- Lifts one corner of a toy quadcopter; turns clockwise seen from above.
- Datum: the motor's front face, on the shaft's axis, Z up.
- Shaft: plain steel, 1.0 mm across, ending at z 6.2.
- The motor's fixed pod, 9.1 mm across, ends at z 1.0. The propeller must not touch it.
- It turns in a round opening; keep inside 46 mm diameter.
- Thrust: 0.14 N at 29,000 rpm to hover, 0.23 N at 37,000 rpm at full throttle. The motor has 1.0 mN m at most.
- It hits furniture and fingers. Owners change it by hand, with a pull of about 8 N.
- 200,000 needed yearly.

Thrust at low torque wants the widest disc that the opening allows: 42 mm leaves 2 mm all round. Two blades twist from 28 degrees near the hub to 10 degrees at the tip, for a pitch of about 23 mm over the outer half.

PP bends in a knock where a stiffer plastic would chip, and injection moulding gives the twisted blades in one shot. They are 0.75 mm thick, thinning to 0.5 mm at the edges, about as thin as the mould fills.

The bore clears the shaft except on three flats at 0.94 mm, so it grips with 0.06 mm of interference and still comes off by hand. It is 4.7 mm deep and bottoms on the shaft's end, which sets the hub 0.5 mm above the pod without a gauge.

The 7.6 mm hub is cored round a 3 mm boss, leaving an outer wall of 0.8 mm, to save mass and avoid sinks.

The model, in build123d:

```python
"""Propeller A. Clockwise.

The hub's underside is at z = 0, which is 1.5 mm above the motor's front face. POD_TOP, MOTOR_Z and HUB_Z are heights above the floor that the aircraft stands on.
"""

import math
from build123d import *

BORE_DRAFT = 0.55
POD_TOP = 27.5
LIP_T = 1
PIP_D = 1.2
PIP_H = 0.3
SHAFT_D = 1
SHAFT_OUT = 6.2
MOTOR_Z = POD_TOP - LIP_T
PROP_D, HUB_D, HUB_H, HUB_Z, DOME_FLAT_D, DIMPLE_D = 42, 7.6, 7, 28, 2.8, 0.8
HUB_WALL, HUB_CORE_D, HUB_ROOM_H, PROP_BORE_D, PROP_GRIP = 0.8, 3, 4.4, 1.15, 0.06
PROP_BORE_L = MOTOR_Z + SHAFT_OUT - HUB_Z
BLADE_T, BLADE_LAND = 0.75, 0.5  # the thinnest that the mould fills
BLADE = [(2.4, 2.1, 2.1, 3.4, 31), (5.5, 2.5, 3.7, 3.7, 28), (8.5, 2.8, 4.9, 3.9, 23), (12, 2.7, 4.5, 4, 17.5), (15.5, 2.3, 3.4, 4, 13.5), (18.5, 1.8, 2.2, 4, 11.5), (PROP_D / 2, 1.2, 1.2, 4, 10)]
BLADE_CAMBER = 0.05
FROM_ABOVE = (Align.CENTER, Align.CENTER, Align.MAX)


def level(z):
    return Plane.XY.offset(z)


def ribbed_bore(z, length, mouth_d, grip_d, ribs=3, rib_heading=0, rib_draft=0):
    """A drafted bore, upward or (with a negative length) downward, that clears its shaft but for flat ribs."""
    with BuildPart() as bore:
        with BuildSketch(level(z)):
            Circle(mouth_d / 2)
        extrude(amount=length, taper=BORE_DRAFT)
        with BuildSketch(level(z)):
            RegularPolygon(grip_d / 2, ribs, major_radius=False, rotation=rib_heading + 180 / ribs)
        extrude(amount=length, taper=rib_draft, mode=Mode.INTERSECT)
    return bore.part


def camber_line(row, hand):
    """Five points from leading to trailing edge of the blade on +Y; hand is 1 for clockwise and -1 for anticlockwise."""
    radius, ahead, behind, lead_z, angle = row
    chord = ahead + behind
    return [Vector(hand * (ahead - chord * t), radius, lead_z - chord * t * math.tan(math.radians(angle)) + 4 * BLADE_CAMBER * chord * t * (1 - t)) for t in (0, 0.25, 0.5, 0.75, 1)]


def blade(hand):
    sections = []
    for row in BLADE:
        full = BLADE_T / math.cos(math.radians(row[-1]))
        upper, lower = ([p + Vector(0, 0, way * t / 2) for p, t in zip(camber_line(row, hand), (BLADE_LAND, full, full, full, BLADE_LAND))] for way in (1, -1))
        steps = list(range(5))
        sections.append(Wire([Edge.make_spline(upper, parameters=steps), Edge.make_line(upper[-1], lower[-1]),
                              Edge.make_spline(lower[::-1], parameters=steps), Edge.make_line(lower[0], upper[0])]))
    return Solid.make_loft(sections)


hand = 1

r, flat = HUB_D / 2, DOME_FLAT_D / 2
waist = HUB_H - math.sqrt(r ** 2 - flat ** 2)
with BuildPart() as prop:
    # domed hub
    with BuildSketch(Plane.XZ):
        with BuildLine():
            Polyline((flat, HUB_H), (0, HUB_H), (0, 0), (r - 0.05, 0), (r, waist))
            RadiusArc((r, waist), (flat, HUB_H), -r)
        make_face()
    revolve(axis=Axis.Z)
    with PolarLocations(0, 2):
        add(blade(hand))
    if hand < 0:
        with PolarLocations(0, 2):
            with Locations(camber_line(BLADE[3], hand)[2]):
                Cone(PIP_D / 2 - 0.15, PIP_D / 2, BLADE_T / 2 + PIP_H, align=FROM_ABOVE)
    # cored from below round a boss; the floor of its bore stops on the 1 mm shaft and keeps the hub off the pod
    with BuildSketch(Plane.XZ) as room:
        Polygon((HUB_CORE_D / 2, 0), (r - HUB_WALL, 0), (r - HUB_WALL - 0.15, HUB_ROOM_H), (HUB_CORE_D / 2 + 0.1, HUB_ROOM_H), align=None)
        fillet(room.vertices().group_by(Axis.Y)[-1], 0.5)
        Polygon((0, 0), (SHAFT_D / 2 + 0.3, 0), (SHAFT_D / 2 - 0.1, 0.4), (0, 0.4), align=None)
    revolve(axis=Axis.Z, mode=Mode.SUBTRACT)
    add(ribbed_bore(0, PROP_BORE_L, PROP_BORE_D, SHAFT_D - PROP_GRIP), mode=Mode.SUBTRACT)
    with Locations((0, 0, HUB_H)):
        Hole(DIMPLE_D / 2, DIMPLE_D)

result = prop.part
```
